The patient's left shoe stands in this part of a gait trainer; it hangs from an ankle pivot on its outer side only. Datum: ankle axis and the foot's centre line.

- Outer side: a flat bracket, its face 62.5 mm from the centre line. M8 pivot bolt at the axis; M6 screw 2.6 mm ahead, 29.9 below; three M5 screws 52 below, at 48 ahead, 5 behind and 55 behind. All heads are countersunk on the shoe's side except the pivot bolt's.
- Straps over instep and heel: one M4 screw each on both sides, at 78 ahead, 45 below, and at 48 behind, 20 below.
- The shoe, up to 110 mm wide and of any adult length, stands on a 3 mm insole whose top is 66 below the axis. A rubber sole is glued underneath.

Load: 500 N downward, anywhere from heel to toe, 140 mm ahead. 100 a year.

One piece of sheet, laser-cut and folded twice, gives floor and both side walls without a weld. 5052-H32 takes the 6 mm inside radius at 5 mm thickness; 6061-T6 would be likely to crack.

With the pivot on one side, 500 N on the centre line bends the outer fold by about 30 N m. Over its 205 mm length that is 35 MPa. At the toe the floor runs 35 mm past the walls as a tongue 101 mm wide: 17.5 N m, or 42 MPa. Both are well below the sheet's yield of about 190.

The walls stand 125 mm apart outside, which leaves 115 for the shoe. The outer one rises 20 mm above the axis to take the pivot. The inner one only carries straps, so it stays below the axis. Heel and toe ends are open, so a long shoe can stand out. Strap holes are tapped M4 in the 5 mm wall.

The part in CadQuery (millimetres):

```python
"""Left foot plate."""

import math
import cadquery as cq

ANKLE_RANGE = (-15, 25)
ANKLE_BRACKET_SCREWS = [(-48, -52), (5, -52), (55, -52)]
STOP_R = 30
FOOT_W, FOOT_T, FOOT_DROP, FOOT_HEEL, FOOT_TOE, FOOT_CHEEK_END, FOOT_BEND_R = 125, 5, 74, 100, 140, 105, 6
SOLE_INSET = 12
INSTEP_AT = (-78, -45)
HEEL_AT = (48, -20)
CLEAR = {5: 5.5, 6: 6.6}


def polar(radius, angle):
    return radius * math.cos(math.radians(angle)), radius * math.sin(math.radians(angle))


def outline(workplane, corners):
    """A closed shape through corners (x, y) or (x, y, radius); the first corner is sharp."""
    path = workplane.moveTo(*corners[0])
    for before, corner, after in zip(corners, corners[1:], corners[2:] + corners[:1]):
        if len(corner) == 2:
            path = path.lineTo(*corner)
            continue
        at = cq.Vector(*corner[:2])
        back = (cq.Vector(*before[:2]) - at).normalized()
        on = (cq.Vector(*after[:2]) - at).normalized()
        reach = corner[2] / math.tan(back.getAngle(on) / 2)
        start, end = at + back * reach, at + on * reach
        path = path.lineTo(start.x, start.y).tangentArcPoint((end.x, end.y), relative=False)
    return path.close()


def countersunk(body, spots, thread, depth):
    """For ISO 10642 heads, sunk into the inner face of the outer cheek; spots are (y, z)."""
    inside = cq.Workplane("ZY", origin=(half - FOOT_T, 0, 0))
    return (
        body.copyWorkplane(inside)
        .pushPoints([(z, y) for y, z in spots])
        .cskHole(CLEAR[thread], round(2.24 * thread, 1), 90, depth)
    )


STOP_PEG_AT = polar(STOP_R, -90 - sum(ANKLE_RANGE) / 2)


def foot_cheek(outer):
    low, front, back = -FOOT_DROP + FOOT_T + FOOT_BEND_R, -FOOT_CHEEK_END, FOOT_HEEL
    heel = [(back, -35, 6), (HEEL_AT[0] + 12, -35, 4), (HEEL_AT[0] + 12, -2, 10)]
    if outer:
        crest = [(42, -2, 8), (18, 20, 22), (-18, 20, 22), (-50, -28, 20)]
    else:
        crest = [(30, -2, 12), (-10, -28, 30)]
    corners = [(back, low), *heel, *crest, (front, -28, 14), (front, low)]
    s = 1 if outer else -1
    return (
        outline(cq.Workplane("YZ", origin=(s * half, 0, 0)), corners)
        .extrude(-s * FOOT_T)
        .pushPoints([INSTEP_AT, HEEL_AT])
        .circle(4 / 2)
        .cutThruAll()
    )


half, r = FOOT_W / 2, FOOT_T + FOOT_BEND_R
rim, floor = r + 1 - FOOT_DROP, FOOT_T - FOOT_DROP
trough = [
    (-half, rim),
    (-half, -FOOT_DROP, r),
    (half, -FOOT_DROP, r),
    (half, rim),
    (half - FOOT_T, rim),
    (half - FOOT_T, floor, FOOT_BEND_R),
    (FOOT_T - half, floor, FOOT_BEND_R),
    (FOOT_T - half, rim),
]
plate = outline(cq.Workplane("XZ", origin=(0, FOOT_HEEL, 0)), trough).extrude(FOOT_HEEL + FOOT_CHEEK_END)

sole_length = FOOT_HEEL - 1 + FOOT_TOE
sole = (
    cq.Workplane("XY", origin=(0, FOOT_HEEL - 1 - sole_length / 2, -FOOT_DROP))
    .rect(FOOT_W - 2 * SOLE_INSET, sole_length)
    .extrude(FOOT_T)
    .edges("|Z and >Y")
    .fillet(6)
    .edges("|Z and <Y")
    .fillet(22)
)

outer_cheek = foot_cheek(True).pushPoints([(0, 0)]).circle(8.2 / 2).cutThruAll()
outer_cheek = countersunk(outer_cheek, [STOP_PEG_AT], 6, FOOT_T)
outer_cheek = countersunk(outer_cheek, ANKLE_BRACKET_SCREWS, 5, FOOT_T)

result = plate.union(sole).union(foot_cheek(False)).union(outer_cheek)
```
